- Passes the twist of a pepper mill's acrylic top to its shaft: 0.8 N m in use, 3 N m in a jam.
- Heights are from its upper face, down negative.
- Top: acrylic 19 across from 0 to −3, ending in a boss 15.5 across at −15. The pocket will be moulded to suit and the driver bonded in. Leave 3 mm of acrylic all round, and stay under 30 MPa on it.
- Shaft: 5 mm square, corner radius 0.6, sliding. The square's upper end moves between −2.0 and −4.4; an M5 thread continues up through the driver.
- Nut: base 8.8 across, presses on the upper face with up to 100 N and is turned there by hand.
- The shaft must find its way in from below at each refill.
- Damp, food contact; 60,000 a year.

The shape is close to a flanged nut, so it can be cold formed from 304 wire as nuts are, in a steel that stands damp and food.

A hexagonal head, 11 mm across flats and 5.5 high, gives the torque a form to bear on, so the bond isn't alone. In a jam the acrylic sees 3000 / (6 × 2.7 × 5.5 × 1.35) = 25 MPa. The corners are rounded to 0.8 mm because a sharp one would start a crack. The head also rests on the pocket's floor and spreads the nut's 100 N to about 3 MPa. Below it, a 9 mm sleeve keeps 3 mm of acrylic round it in the boss.

The square socket is 5.1 mm and stops 1.2 below the upper face, so the shaft's square always has at least 0.8 mm left above it. Only a round 5.1 mm hole goes on through, which leaves the nut a full steel seat. An 8.4 mm countersink below is wider than the shaft's corners and guides it in.

The part in OpenSCAD (millimetres):

```openscad
// Driver. Takes the torque from the top on its hexagon and gives it to the shaft's square; the nut bears on its head.
//
// Heights here run up from its lower end, so the upper face, the brief's zero, is at DRIVER_H.

$fn = 96;

FIT = 0.1;  // clearance across the flats of the shaft's square
HEX_AF = 11;
HEX_R = 0.8;
HEX_H = 5.5;
BUSH_D = 9;
DRIVER_H = 13;
ENTRY_D = 8.4;
DRIVER_WEB = 1.2;
SQUARE = 5;
SQUARE_R = 0.6;
SOCKET = SQUARE + FIT;  // square hole for the shaft
eps = 0.01;

module head() {
    translate([0, 0, DRIVER_H - HEX_H])
        linear_extrude(HEX_H)
            offset(r = HEX_R)
                offset(delta = -HEX_R)
                    circle(d = HEX_AF / cos(30), $fn = 6);
}

module socket() {
    translate([0, 0, -eps])
        linear_extrude(DRIVER_H - DRIVER_WEB + eps)
            offset(r = SQUARE_R)
                offset(delta = -SQUARE_R)
                    square(SOCKET, center = true);
}

module entry() {
    translate([0, 0, -eps])
        cylinder(h = ENTRY_D / 2 + eps, r1 = ENTRY_D / 2 + eps, r2 = 0);
}

module driver() {
    difference() {
        union() {
            cylinder(h = DRIVER_H, d = BUSH_D);
            head();
        }
        socket();
        entry();
        // half a facet of turn keeps the hole's corners off the socket's walls
        translate([0, 0, DRIVER_H - DRIVER_WEB - eps])
            rotate(180 / $fn)
                cylinder(h = DRIVER_WEB + 2 * eps, d = SOCKET);
    }
}

driver();
```
